Lights under the arms tell a quadcopter's pilot which way it points. This is the window of one light, seen from below and from the side. Datum: middle of its seat, x outward along the arm; the seat plane rises outward at 12°.
- Seat: oval hole 16.7 x 5.24 mm at the datum plane, its sides opening upward by 0.115 mm per mm across the width; fitted from above
- LED: 3 mm across, 5.2 mm long, lying parallel to the seat plane, its base at x -4 mm and its axis 2.7 mm above that plane; glued to the lens
- A post on the cover keeps the LED down at x -1.5 mm
- Free space below: 10 mm
- The glow should fill the window, not show as a point
- 240,000 a year, dry use

The cover's post keeps the LED down and the LED keeps the lens down, so the lens needs no fastening of its own. Its rim has the same taper as the seat, 0.15 mm over 1.3 mm, and wedges there. A cross rib about 0.9 mm thick stands inside with a round cradle, 0.03 mm larger in radius than the LED, which sets its height. Glue there keeps the LED from sliding or tipping.

Below the rim the lens bulges to 2.4 mm under the seat plane, about 1.8 mm of it out of the arm, so it can be seen from the side as well. It is a shell 0.8 mm thick, 1.2 mm at its ends, open on top, sheared to the 12° slope so that it sits true in the arm. Milky SAN scatters the light that reaches it, is stiff enough to keep the taper, and moulds with a glossy face. But the LED shines outward along the lens, not down into it: its tip is at x 1 mm, so the inner half of the oval gets only stray light, and a clear LED would leave it dim. The LED must have a diffusing body, which glows to the sides too; whether the oval then looks full has to be seen on a lit sample before the mould is made.

The part in CadQuery (millimetres):

```python
"""Light lens."""

import math
import cadquery as cq

WALL = 0.8
DRAFT = math.tan(math.radians(0.6))
LENS_SLOPE = 12
LENS_L, LENS_W, LENS_DEPTH, LENS_RIM, LENS_CONE = 16.6, 5.2, 2.4, 1.3, 0.15
LED_D = 3
LED_X = -4
LED_Z = 2.7


def drafted(x0, x1, y0, y1, small, large):
    """A block that has these sizes at the height large, and narrows by the draft toward the height small."""
    less = 2 * DRAFT * abs(large - small)
    return (
        cq.Workplane("XY", origin=((x0 + x1) / 2, (y0 + y1) / 2, large))
        .rect(abs(x1 - x0), abs(y1 - y0))
        .workplane(offset=small - large)
        .rect(abs(x1 - x0) - less, abs(y1 - y0) - less)
        .loft(ruled=True)
    )


def slanted(body, stretch=1.0):
    """Stretches a shape along the arm and shears it to the slope of the arm's underside."""
    matrix = cq.Matrix([[stretch, 0, 0, 0], [0, 1, 0, 0], [stretch * math.tan(math.radians(LENS_SLOPE)), 0, 1, 0]])
    return cq.Workplane(obj=body.val().transformGeometry(matrix))


def lens_blister(wall=0.0):
    """The outside of a light lens. With wall: the room in it."""
    r, over = LENS_W / 2 - wall, wall / 2
    blister = (
        cq.Workplane("XZ")
        .moveTo(0, wall - LENS_DEPTH)
        .bezier(
            [(0.55 * r, wall - LENS_DEPTH), (r - LENS_CONE, 0.55 * (wall - LENS_DEPTH)), (r, 0)],
            includeCurrent=True,
        )
        .lineTo(r + LENS_CONE, LENS_RIM + over)
        .lineTo(0, LENS_RIM + over)
        .close()
        .revolve(360, (0, 0, 0), (0, 1, 0))
    )
    return slanted(blister, (LENS_L / 2 - 1.5 * wall) / r)


LED_IN_LENS = cq.Plane(
    origin=(LED_X, 0, LED_Z + LED_X * math.tan(math.radians(LENS_SLOPE))),
    xDir=(0, 1, 0),
    normal=(math.cos(math.radians(LENS_SLOPE)), 0, math.sin(math.radians(LENS_SLOPE))),
)

room = lens_blister(WALL).cut(drafted(-2, -1.1, -3, 3, LED_Z, -LENS_DEPTH))

lens = (
    lens_blister()
    .cut(room)
    .union(drafted(-1.95, -1.15, -2.3, 2.3, LED_Z - 0.6, 0.4))  # cradle for the LED
    .cut(cq.Workplane(LED_IN_LENS).circle(LED_D / 2 + 0.03).extrude(5))
)

result = lens
```
